- Holds two guard rings of a quadcopter apart, so that a wall or desk edge can't reach the blades between them.
- Datum: top face of the lower ring.
- Upper ring's underside is 39 mm above it.
- Both rings are 3 mm plastic plate, 10 mm wide here, with a 3.4 mm hole for M3 on the rail's centreline.
- Blade tips pass 17.6 mm inward of that centreline; keep 10 mm from them.
- Sideways knocks at walking pace. The rings come off for repair many times.
- Indoor use, handled by pupils.
- 2,400 a year.

At 2,400 a year this should be little more than cut bar. I take 6 mm round 6061 aluminium, turned to 39 mm, with the bar's own diameter as the outside. It leaves 2 mm of rail on each side and 14.6 mm to the blade tips.

A moulded plastic spacer would be lighter, but its threads would wear as pupils take the guard apart. Aluminium holds an M3 thread directly, so no nut is needed at either end. The post is drilled 2.5 mm right through and tapped 8 mm deep from each end. An M3 x 8 screw through the 3 mm ring engages 5 mm and can't run out of thread.

The ends are square, since they set the gap and keep the post upright. Their outer edges have a 0.3 mm chamfer, which takes off the burr and still leaves a face 5.4 mm across on the plate. Black anodising finishes it.

The model, in CadQuery:

```python
"""Guard post."""

import cadquery as cq

GUARD_GAP = 39
POST_D, POST_THREAD, POST_CHAMFER = 6, 8, 0.3


def rod(d, z0, z1):
    return cq.Workplane("XY", origin=(0, 0, z0)).circle(d / 2).extrude(z1 - z0)


length = GUARD_GAP

result = (
    rod(POST_D, 0, length)
    .edges("%CIRCLE")
    .chamfer(POST_CHAMFER)
    .cut(rod(2.5, 0, length))
    .cut(rod(3, 0, POST_THREAD))
    .cut(rod(3, length - POST_THREAD, length))
)
```
